Loads on a stacker's forks must not slide or topple back into the mast. Heights are from the forks' underside, depths from the fork face toward the mast.
- It fixes to the ends of two carriage bars, 800 long, with an M12 thread in each end: heights 144 and 415, depth 72.5.
- It supports the load in the plane of the fork face, up to at least 1,100 above the blades, which are 40 thick.
- The forks' hooks and lock pins stand up to 540.
- Load: 1.2 kN, spread over the face, as 1,200 kg slows at 1 m/s².
- A switch on the mast, 418 from the middle, senses steel within 15 mm. It sits 514 above the floor, at a depth of 70. It must see the backrest with the forks low, and lose it once they are 400 up.
- It rides at the top of the lift, so weight counts.
- 120 a year, removable for fork changes.

Face and fixings can be one sheet: 6 mm S235, with a flange bent back on each side. The flanges run down past the forks to the bar ends, so no bracket is needed. The face starts at 550, just above the lock pins, and reaches 1,220 above the blades.

The flanges are 804 apart inside, which leaves 2 mm at each bar end. Bending and paint use part of that, and shims fill the rest at each bolt. Outside they stand 408 from the middle, 10 from the switch. The heads of the M12 bolts, 7.5 high, pass it with only 2.5 to spare. The flanges' lower edge is at 114, so it passes the switch as the forks reach 400.

At the upper bolts each flange is 55 deep. With 1.2 kN at mid-face, 490 above, the pair sees about 100 N/mm².

Eighteen slots, 295 x 40, take nearly 10 kg out of the face and leave bars of 40 between them. The laser cuts them with the outline.

The model, in FreeCAD:

```python
"""Backrest. Slatted face in the plane of the forks' shanks; its flanges reach down to the ends of both bars.

Drawn in its place on the truck: z is up from the floor, with the forks' underside at 210; the fork face lies on y = 1155, and the mast toward -y.
"""

import math
import FreeCAD as App
import Part
from FreeCAD import Vector

FREE_OUT = 100
BAR_L = 800
BAR_SPAN = 407
BAR_T = 20
BAR_UP = 76
BACKING_T = 25
BACKING_H = 80
FORK_T = 40
FORK_FACE_Y = 1155
FORK_Z = 10 + 2 * FREE_OUT  # underside
BAR_LOW = FORK_Z + BAR_UP
BAR_TOP = BAR_LOW + BAR_SPAN
BACKING_Y = FORK_FACE_Y - FORK_T - BAR_T - BACKING_T
BACKING_SET = 28  # each threaded bar lies so far in from the outer edge of the bar that the forks hook onto
BACKING_Z = (BAR_LOW + BACKING_SET + BACKING_H / 2, BAR_TOP - BACKING_SET - BACKING_H / 2)
BACKREST_T, BACKREST_R, BACKREST_LOW, BACKREST_TOP, BACKREST_PITCH, BACKREST_SLOT = 6, 8, 760, 1470, 80, 40
BACKREST_FOOT = BACKING_Z[0] - 30
BACKREST_SHIM_T = 2  # the backrest goes over the bars with so much room a side; shims then fill what bending and coat have left of it
BACKREST_HALF = BAR_L / 2 + BACKREST_SHIM_T + BACKREST_T
SIDES = (-1, 1)
CLEAR = {3: 3.4, 4: 4.5, 5: 5.5, 6: 6.6, 8: 9, 10: 11, 12: 13.5, 16: 17.5}  # ISO 273, medium
DEBURR = 0.3  # cut edges that a hand meets are broken so far, on both faces of the sheet
OVER = 10  # blanks and cutters reach so far past the finished faces


def outline(points, radii):
    """A polygon with one radius for each corner."""
    edges, ends = [], []
    for i, (p, r) in enumerate(zip(points, radii)):
        start = end = p
        if r:
            a = (points[i - 1] - p).normalize()
            b = (points[(i + 1) % len(points)] - p).normalize()
            angle = a.getAngle(b) / 2
            start = p + a * (r / math.tan(angle))
            end = p + b * (r / math.tan(angle))
            middle = p + (a + b).normalize() * (r / math.sin(angle) - r)
            edges.append(Part.Arc(start, middle, end).toShape())
        ends.append((start, end))
    for (_, a), (b, _) in zip(ends, ends[1:] + ends[:1]):
        edges.append(Part.LineSegment(a, b).toShape())
    return Part.Face(Part.Wire(Part.sortEdges(edges)[0]))


def slot(x, y, z, length, width):
    """An upright slot, centred on this point, in a plane across y."""
    r, h = width / 2, (length - width) / 2
    a, b = Vector(x - r, y, z - h), Vector(x - r, y, z + h)
    c, d = Vector(x + r, y, z + h), Vector(x + r, y, z - h)
    return Part.Face(Part.Wire([
        Part.LineSegment(a, b).toShape(),
        Part.Arc(b, Vector(x, y, z + h + r), c).toShape(),
        Part.LineSegment(c, d).toShape(),
        Part.Arc(d, Vector(x, y, z - h - r), a).toShape(),
    ]))


t, half, front = BACKREST_T, BACKREST_HALF, BACKING_Y - 10
tail, low = FORK_FACE_Y - FORK_T, BACKREST_FOOT

# bent sheet
section = [
    (half, front - OVER), (half, FORK_FACE_Y), (-half, FORK_FACE_Y), (-half, front - OVER),
    (t - half, front - OVER), (t - half, FORK_FACE_Y - t), (half - t, FORK_FACE_Y - t), (half - t, front - OVER),
]
bend = BACKREST_R + t
sheet = outline([Vector(x, y, low - OVER) for x, y in section], [0, bend, bend, 0, 0, BACKREST_R, BACKREST_R, 0])
rest = sheet.extrude(Vector(0, 0, BACKREST_TOP - low + 2 * OVER))

# outline of the flanges
back = FORK_FACE_Y + OVER
side = [(front, low), (tail, low), (tail, BACKREST_LOW), (back, BACKREST_LOW), (back, BACKREST_TOP), (front, BACKREST_TOP)]
profile = outline([Vector(-half - OVER, y, z) for y, z in side], [10, 10, 10, 0, 0, 20])
rest = rest.common(profile.extrude(Vector(2 * (half + OVER), 0, 0)))

# slots
middle = (BACKREST_LOW + BACKREST_TOP) / 2
slots = [
    slot(i * BACKREST_PITCH, back, middle + s * 335 / 2, 295, BACKREST_SLOT).extrude(Vector(0, -t - 2 * OVER, 0))
    for i in range(-4, 5) for s in SIDES
]
rest = rest.cut(slots).removeSplitter()

# all edges but those through the sheet and the lines along the bends; the screw holes come later and stay as cut
plain = (t, BACKREST_TOP - BACKREST_LOW)
rims = [e for e in rest.Edges if all(abs(e.Length - length) > 0.01 for length in plain)]
rest = rest.makeChamfer(DEBURR, rims)

# screw holes, through both flanges
holes = [
    Part.makeCylinder(CLEAR[12] / 2, 2 * (half + OVER), Vector(-half - OVER, BACKING_Y + BACKING_T / 2, z), Vector(1, 0, 0))
    for z in BACKING_Z
]
result = rest.cut(holes)
Part.show(result)
```
